- Needed: 300 a year, each inside the hollow aluminium arm of a robot, to hold two cable bundles and give the arm its earth terminal.
- Datum: the arm's centre plane, midway between two cast cross bars that lie 150 mm apart along the arm. Left and right are as seen from the side away from the window.
- Each bar has two M5 threads in its flat face, at 34 mm to the left and 4 mm to the right of the centre plane.
- The bundles run along the arm: 16 mm thick at 25 mm to the left, and 14 mm thick at 4.5 mm to the left. Each is to be tied near both bars.
- The earth lead ends in an M6 ring and needs a bare, conducting seat.
- The piece goes straight in through a window centred on the datum, 210 mm long and 90 mm wide, with corners of 39 mm radius.
- Only cable weight acts on it, as the arm swings.

The window sets the outline. A plate of 168 × 74 mm spans both bars and still goes straight in. Its corners are rounded by 8 mm because the window is only 40.6 mm wide each side of the centre at the plate's ends, and a square corner at 42 mm would catch.

It is a flat laser-cut plate of 3 mm DC01, enough for cable weight over 150 mm. Four 5.5 mm holes match the bars.

The screws lie flush, since cap heads would be in the cables' way. An M5 cap head is 8.5 mm across and 5 mm high, so it would reach 3.25 mm under the edge of the 16 mm bundle and 2.75 mm under that of the 14 mm one, and chafe them as the arm swings. The four screw holes therefore have 90° countersinks, 10.4 mm across, on the face toward the window, for M5 countersunk screws to ISO 14581. Their heads are 2.7 mm high and stay within the plate; those of ISO 10642 are 3.1 mm high, and could meet the bars before they clamp it.

The tie slots lie 30 mm inside each bar, three in a row. The middle slot serves both bundles. The gaps between slots are 17 and 14 mm, so each bundle sits flat between its own pair.

A 6.6 mm hole for the earth stud stands halfway along, 22 mm to the right, clear of the bundles. The plate is zinc-plated and not painted, so that current passes from the stud through plate and screws to the arm.

The model, in build123d:

```python
"""Cable rail. X runs along the arm, and the brief's datum lies at x = 310, y = 0; +Y is to the right. The face z = 0 lies on the bars, and z = 3 looks toward the window."""

import math
from build123d import *

SIDES = (-1, 1)


def oblong(x0, x1, y0, y1, radius=0):
    return [(x0, y0, radius), (x1, y0, radius), (x1, y1, radius), (x0, y1, radius)]


def tie_slots(places, ys):
    """Slots along X for cable ties, one on each side of a bundle."""
    return [oblong(x - 6, x + 6, y - 2.5, y + 2.5, 1) for x in places for y in ys]


def rounded(points):
    """Each corner (x, y, radius) of a closed outline as one point, or as the start, middle and end of its arc."""
    out = []
    for k, (x, y, *radius) in enumerate(points):
        here = Vector(x, y)
        if not radius or not radius[0]:
            out.append([here])
            continue
        back, ahead = ((Vector(*points[(k + s) % len(points)][:2]) - here).normalized() for s in SIDES)
        half = math.acos(back.dot(ahead)) / 2
        leg, rise = radius[0] / math.tan(half), radius[0] / math.sin(half) - radius[0]
        out.append([here + back * leg, here + (back + ahead).normalized() * rise, here + ahead * leg])
    return out


def sketch(points, plane=Plane.XY):
    """A face from corners (x, y) or (x, y, radius)."""
    turning = sum(a[0] * b[1] - a[1] * b[0] for a, b in zip(points, [*points[1:], points[0]]))
    bends, edges = rounded(points if turning > 0 else points[::-1]), []
    for bend, onward in zip(bends, bends[1:] + bends[:1]):
        if len(bend) == 3:
            edges.append(Edge.make_three_point_arc(*bend))
        if (onward[0] - bend[-1]).length > 1e-6:
            edges.append(Edge.make_line(bend[-1], onward[0]))
    return plane * Face(Wire(edges))


def cut(*shapes):
    add(list(shapes), mode=Mode.SUBTRACT)


PLATE_THICKNESS = 3
CROSS_BARS = (235, 385)
RAIL_TIES = (265, 355)
CABLE_RAIL_SCREWS = [(z, y) for z in CROSS_BARS for y in (-34, 4)]
ARM_EARTH = (310, 22)
SCREW_D, SCREW_HEAD_D = 5, 10.4  # M5 countersunk, ISO 14581: the head is 2.7 high


def pierce(holes, plane, depth):
    for x, y, d in holes:
        cut(Solid.make_cylinder(d / 2, depth, plane.shift_origin(plane.from_local_coords((x, y)))))


def countersink(places, top):
    """Seats of 90 degrees for screws that lie flush with the face at height `top`."""
    depth = (SCREW_HEAD_D - SCREW_D) / 2
    for x, y in places:
        cut(Pos(x, y, top - depth) * Solid.make_cone(SCREW_D / 2, SCREW_HEAD_D / 2, depth))


def flat_plate(outline, thickness, holes, windows=(), sunk=()):
    with BuildPart() as plate:
        extrude(sketch(outline), thickness)
        pierce(holes, Plane.XY, thickness)
        for window in windows:
            extrude(sketch(window), thickness, mode=Mode.SUBTRACT)
        countersink(sunk, thickness)
    return plate.part


CABLE_RAIL = oblong(CROSS_BARS[0] - 9, CROSS_BARS[1] + 9, -42, 32, 8), PLATE_THICKNESS, [(z, y, 5.5) for z, y in CABLE_RAIL_SCREWS] + [(*ARM_EARTH, 6.6)], tie_slots(RAIL_TIES, (-36, -14, 5)), CABLE_RAIL_SCREWS

result = flat_plate(*CABLE_RAIL)
```
